This is the base of a left-leg knee drive, worn outside the thigh in rain. Datum: knee axis, x up the line of gears, which leans 12° forward of the thigh, y forward, z outward from the inner face.

- Bearings: 17×26×5 at x 0, foot at z 4, above a 23×3 shaft seal; 5×13×4 at x 34.8, 64.9 and 97.9, feet at z 1.5.
- Gear housing, landing at z 9: M3 screws from the inner face at (−24, ±5.5), (49.5, ±24.7), (127.8, ±5.5); 3 mm dowels at x −24 and 127.8.
- Two 6 mm stop pins, 26 mm from the axis at ±134.6°, bear 30 N m.
- Thigh brace: M5 at (111, ±12.5), M4 at (195, −26).
- Cover outline: radius 34 at the knee, half width 30 at x 97.9, where it bends back 12°, and 23 at its top, 107 further on. Its M2.5 screws enter threads at z 9: (79, ±25.6), (130.1, 16.7), (120.5, −28.3), (196.6, −2.1), (188.0, −38.1).
- An arm swings past the rear flank at radius 36; no finger may enter.
- The circuit board, underside at z 9, sheds heat here, from power transistors at (148.8, −10.8). Its M2.5 screws: (141.8, 4.5), (136.2, −21.9), (185.8, −4.9), (180.2, −31.3).
- A brake resistor, TO-220, lies under the board at z 4 and sheds heat here too; its M3 screw is at (159.6, −8.0), in a tapped through hole.
- 200 a year.

The bearing seats must stay true to each other and the board needs a heat path, so I mill the chassis from 6061-T6 and anodise it black. At 200 a year a casting die wouldn't pay, and the seats would need boring anyway.

The floor is 1.5 mm, inside a rim 2.4 wide and 5.5 high. Pocket corners have a 2.2 mm radius for a 4 mm cutter. Metal stays where load enters: the stop pins see 30 / 0.026 = 1,150 N, so they stand in a plinth that is solid to z 9.

Bearings are pressed in by 0.01 mm. The M5 threads are blind, so neither water nor a long screw gets inside. The seven M3 holes do run right through, so their screws are set in sealant. A bay of radius 34.5 in the rear flank leaves the arm a 1.5 mm gap. A pedestal rises from a shelf to just under the board, with room for a soft thermal pad.

The part in build123d (millimetres):

```python
"""Left chassis."""

import functools
import math
from build123d import *

KNEE_RANGE = 110
UNIT_BEND = 12
UNIT_R, UNIT_HIGH = 34, 107  # its lower end is round about the knee axis; its length above the bend
UNIT_HALVES = (UNIT_R, 30, 23)  # half widths at the knee, the bend and the top
UNIT_CORNERS = (100, 9, 9, 200)
BAY_R, BAY_Y, BAY_TO, BAY_RUN_OUT, BAY_BLEND = 34.5, -28.4, 42, 35, 8  # radius, floor, its end, the angle at which it runs out
FLOOR, RIM, RIM_TOP, BOSS_TOP, EDGE_BEVEL = 1.5, 2.4, 5.5, 9, 2  # chassis
MILL_R, LEAD_IN = 2.2, 0.3
SCOOP_AT = (100.5, -5)
WAIST_SCREWS = [(79, 25.6), (79, -25.6)]
UPPER_SCREWS = [(28, 23), (28, -23), (97, 18.5), (96, -18.5)]
COVER_BOSS_R = 3
FIRST, SECOND, THIRD = (0.6, 27, 83), (0.7, 17, 69), (0.8, 17, 70)
PRESS = 0.02
LIGHT_PRESS = 0.01
SLOW_X = THIRD[0] * (THIRD[1] + THIRD[2]) / 2
FAST_X = SLOW_X + SECOND[0] * (SECOND[1] + SECOND[2]) / 2
MOTOR_X = FAST_X + FIRST[0] * (FIRST[1] + FIRST[2]) / 2
SMALL = (5, 13, 4)
INNER_BEARING = (17, 26, 5)
LOW_SEAT = 1.5
INNER_SEAT = 4
SEAL_D = 23
SECTOR_HALF = 68
STOP_R = 26
STOP_PIN = 6
OVERRUN = 5
FLANK = SECTOR_HALF + KNEE_RANGE / 2
STOP_ANGLE = FLANK + OVERRUN + math.degrees(math.asin(STOP_PIN / 2 / STOP_R))
STOPS = [(STOP_R * math.cos(math.radians(STOP_ANGLE)), s * STOP_R * math.sin(math.radians(STOP_ANGLE))) for s in (1, -1)]
LEG_R, LOW_LEG, MID_LEG, HIGH_LEG = 3.2, (-24, 5.5), (49.5, 24.7), (127.8, 5.5)
CASE_SCREWS = [(x, s * y) for x, y in (LOW_LEG, MID_LEG, HIGH_LEG) for s in (1, -1)]
DOWELS = [(LOW_LEG[0], 0), (HIGH_LEG[0], 0)]
MOUNTS = [(111, 12.5), (111, -12.5)]
DRIVE_BOARD_X = 64.5
DRIVE_HOLES = (45, 27)
BRAKE_AT = (62, 5)
BRAKE_Z = 4
SINK_X, GAP_PAD, PAD_SQUEEZE = 52, (9, 12, 1), 0.2  # the board's power transistors shed their heat through a soft pad into a pedestal on the brake resistor's shelf
TO220_W = 10
TO220_SPAN = (-2.8, 3.5, 12.2, 16)
UPPER = Pos(MOTOR_X, 0) * Rot(0, 0, -UNIT_BEND)  # the unit above its bend


def sin(degrees):
    return math.sin(math.radians(degrees))


def cos(degrees):
    return math.cos(math.radians(degrees))


def tan(degrees):
    return math.tan(math.radians(degrees))


def upper(x, y):
    """A point of the unit's upper part, in the unit's frame."""
    return tuple((UPPER * Pos(x, y)).position)[:2]


def level(z):
    return Plane.XY.offset(z)


def at_height(points, z):
    return [(x, y, z) for x, y in points]


def sharp(sketch):
    """The corners of a sketch at which its edges don't run on smoothly."""
    corners = []
    for wire in sketch.wires():
        edges = wire.order_edges()
        corners += [a @ 1 for a, b in zip(edges, [*edges[1:], edges[0]]) if len(edges) > 1 and (a % 1).get_angle(b % 0) > 2]
    return [v for v in sketch.vertices() if any((Vector(v) - c).length < 1e-4 for c in corners)]


def turned(profile):
    """A solid of revolution about Z from (radius, height) points."""
    with BuildPart() as piece:
        with BuildSketch(Plane.XZ):
            Polygon(*profile, align=None)
        revolve(axis=Axis.Z)
    return piece.part


def seat(d, depth, lead=LEAD_IN):
    """A bore that runs down from z = 0, with its lead-in."""
    return turned([(0, 0), (d / 2 + lead, 0), (d / 2, -lead), (d / 2, -depth), (0, -depth)])


PITCH = {2: 0.4, 2.5: 0.45, 3: 0.5, 4: 0.7, 5: 0.8}


def tapped(d, depth):
    """A blind tapped hole that runs down from z = 0; the drill goes 1.6 pitches further and ends in its point."""
    core, end = (d - PITCH[d]) / 2, depth + 1.6 * PITCH[d]
    return turned([(0, 0), (d / 2, 0), (d / 2, -depth), (core, -depth), (core, -end), (0, -end - core / tan(70))])


def pin_hole(d, depth):
    """A reamed blind hole that runs down from z = 0."""
    core = d / 2 - 0.1
    return turned([(0, 0), (d / 2 + LEAD_IN, 0), (d / 2, -LEAD_IN), (d / 2, -depth), (core, -depth), (core, -depth - 0.6), (0, -depth - 0.6 - core / tan(70))])


def sunk(d, depth):
    """A clearance hole for an ISO 10642 screw whose head lies at z = 0."""
    head, hole = 1.12 * d, {3: 1.7, 4: 2.25, 5: 2.75}[d]
    return turned([(0, 0), (head, 0), (hole, hole - head), (hole, -depth), (0, -depth)])


def banana(halves, low, high, radii):
    """The unit's bent outline, with a round lower end."""
    knee, bend, top = halves
    centre, mitre = knee - low, bend * tan(UNIT_BEND / 2)
    front, rear = (MOTOR_X + mitre, bend), (MOTOR_X - mitre, -bend)
    touch = [math.copysign(math.degrees(math.atan2(bend, x - centre) + math.acos(knee / math.hypot(bend, x - centre))), y) for x, y in (rear, front)]
    start, end = [(centre + knee * cos(angle), knee * sin(angle)) for angle in touch]
    with BuildSketch() as sketch:
        with BuildLine():
            FilletPolyline(start, rear, upper(high, -top), upper(high, top), front, end, radius=radii[::-1])
            ThreePointArc(end, (-low, 0), start)
        make_face()
    face = sketch.sketch.face()
    return face if face.normal_at().Z > 0 else -face


def outline(inset=0):
    radii = [max(r - inset, 2.5) if r < 150 else r + inset for r in UNIT_CORNERS]
    return banana([h - inset for h in UNIT_HALVES], UNIT_R - inset, UNIT_HIGH - inset - 0.6 * max(inset - 3, 0), radii)


def bay(inset=0):
    """What the rear flank gives up to the arm's block; inset carries it further into the unit."""
    x, y = BAY_TO + inset * tan(BAY_RUN_OUT / 2), BAY_Y + inset
    with BuildSketch() as sketch:
        Polygon((0, y), (0, y - 15), (x + 15 / tan(BAY_RUN_OUT), y - 15), (x, y), align=None)
        Circle(BAY_R - inset, mode=Mode.SUBTRACT)
        fillet(sketch.vertices().group_by(Axis.Y)[-1], BAY_BLEND)
    return sketch.sketch.face()


def skirt(inset=0):
    """The outline at the height of the arm's block."""
    with BuildSketch() as sketch:
        add(outline(inset))
        add(bay(inset), mode=Mode.SUBTRACT)
        fillet(sharp(sketch.sketch_local), 6 - inset)
    return sketch.sketch.face()


LONG_SCREWS = [*WAIST_SCREWS, *(upper(*p) for p in UPPER_SCREWS)]
BOARD_SCREWS = [upper(DRIVE_BOARD_X + a * DRIVE_HOLES[0] / 2, b * DRIVE_HOLES[1] / 2) for a in (-1, 1) for b in (-1, 1)]
GEAR_AXES = [(SLOW_X, 0), (FAST_X, 0), (MOTOR_X, 0)]
BRAKE = UPPER * Pos(*BRAKE_AT, BRAKE_Z) * Rot(0, 0, -90)
SINK = UPPER * Pos(SINK_X, 0, BOSS_TOP - GAP_PAD[2] + PAD_SQUEEZE)
SOLID_BELOW, SOLID_ABOVE, PLINTH_HALF, PLINTH_L = -7.5, 92, 24.5, 20.5  # the chassis is full beyond these


@functools.cache
def make_left_chassis():
    with BuildPart() as chassis:
        extrude(skirt(), RIM_TOP)
        chamfer(chassis.faces().sort_by(Axis.Z)[0].edges(), EDGE_BEVEL)
        with BuildSketch(level(FLOOR)) as pocket:
            add(outline(RIM))
            with Locations((SOLID_BELOW - 30, 0), UPPER * Pos(SOLID_ABOVE + 30, 0)):
                Rectangle(60, 100, mode=Mode.SUBTRACT)
            with Locations((MID_LEG[0], -PLINTH_HALF)):  # behind the bay
                Rectangle(80, 20, align=(Align.MAX, Align.MAX), mode=Mode.SUBTRACT)
            Circle(INNER_BEARING[1] / 2 + 2.2, mode=Mode.SUBTRACT)
            reach = [Pos(x, s * (y + 6)) for x, y in (MID_LEG, WAIST_SCREWS[0]) for s in (1, -1)] + [UPPER * Pos(x, y + math.copysign(6, y)) for x, y in UPPER_SCREWS[:2]]
            with Locations(*reach):
                SlotCenterToCenter(12, 2 * LEG_R, rotation=90, mode=Mode.SUBTRACT)
            with Locations(*[UPPER * Pos(SOLID_ABOVE + 1, s * DRIVE_HOLES[1] / 2) for s in (1, -1)]):
                SlotCenterToCenter(2 * (SOLID_ABOVE + 1 - DRIVE_BOARD_X - DRIVE_HOLES[0] / 2), 5.4, mode=Mode.SUBTRACT)
            fillet(sharp(pocket.sketch_local), MILL_R)
            with Locations(*GEAR_AXES):
                Circle(SMALL[1] / 2 + 1.8, mode=Mode.SUBTRACT)
        extrude(amount=RIM_TOP, mode=Mode.SUBTRACT)
        with BuildSketch(level(FLOOR)) as plinth:  # under the output bearing and the stops
            with Locations((SOLID_BELOW - PLINTH_L / 2, 0)):
                Rectangle(PLINTH_L, 2 * PLINTH_HALF)
            add(outline(RIM), mode=Mode.INTERSECT)
            Circle(INNER_BEARING[1] / 2 + 2.2)
            fillet(sharp(plinth.sketch_local), MILL_R)
        with BuildSketch(level(FLOOR)):  # bosses
            with Locations(*CASE_SCREWS[2:4], *LONG_SCREWS):
                Circle(COVER_BOSS_R)
            with Locations(DOWELS[1]):
                SlotCenterToCenter(2 * HIGH_LEG[1], 2 * LEG_R, rotation=90)
            with Locations(*MOUNTS):
                Circle(4.3)
            with Locations(*BOARD_SCREWS):
                Circle(2.7)
        extrude(amount=BOSS_TOP - FLOOR)
        with BuildSketch(Plane(BRAKE)):  # the shelf
            with Locations(((TO220_SPAN[0] + TO220_SPAN[2]) / 2, TO220_W / 2 + 1)):
                RectangleRounded(TO220_SPAN[2] - TO220_SPAN[0] + 2, BRAKE_AT[0] - SINK_X + (TO220_W + GAP_PAD[0]) / 2 + 2, 3, align=(Align.CENTER, Align.MAX))
        extrude(amount=FLOOR - BRAKE_Z)
        with BuildSketch(Plane(SINK)):  # the pedestal
            RectangleRounded(*GAP_PAD[:2], 1)
        extrude(amount=BRAKE_Z - SINK.position.Z)
        with Locations(upper(*BRAKE_AT)):
            Hole(1.5)
        with Locations((0, 0, BOSS_TOP)):
            add(seat(INNER_BEARING[1] - LIGHT_PRESS, BOSS_TOP - INNER_SEAT), mode=Mode.SUBTRACT)
            Hole(SEAL_D / 2)
        with Locations(*at_height(GEAR_AXES, RIM_TOP)):
            add(seat(SMALL[1] - LIGHT_PRESS, RIM_TOP - LOW_SEAT), mode=Mode.SUBTRACT)
            Hole(5, RIM_TOP - LOW_SEAT + 0.4)
        for points, hole in (([*LONG_SCREWS, *BOARD_SCREWS], tapped(2.5, BOSS_THREAD)), (STOPS, seat(STOP_PIN - PRESS, BOSS_TOP)), (DOWELS, pin_hole(3, DOWEL_DEPTH))):
            with Locations(*at_height(points, BOSS_TOP)):
                add(hole, mode=Mode.SUBTRACT)
        with Locations(*[Pos(p) * Rot(180, 0, 0) for p in MOUNTS]):  # blind, so that neither water nor a long screw reaches the motor
            add(tapped(5, MOUNT_THREAD), mode=Mode.SUBTRACT)
        with Locations(upper(*SCOOP_AT)):
            Hole(2.25)
        with Locations(*[Pos(p) * Rot(180, 0, 0) for p in CASE_SCREWS]):
            add(sunk(3, BOSS_TOP), mode=Mode.SUBTRACT)
    return chassis.part


BOSS_THREAD = 5.8
MOUNT_THREAD = 6.3
DOWEL_DEPTH = 4

result = make_left_chassis()
```
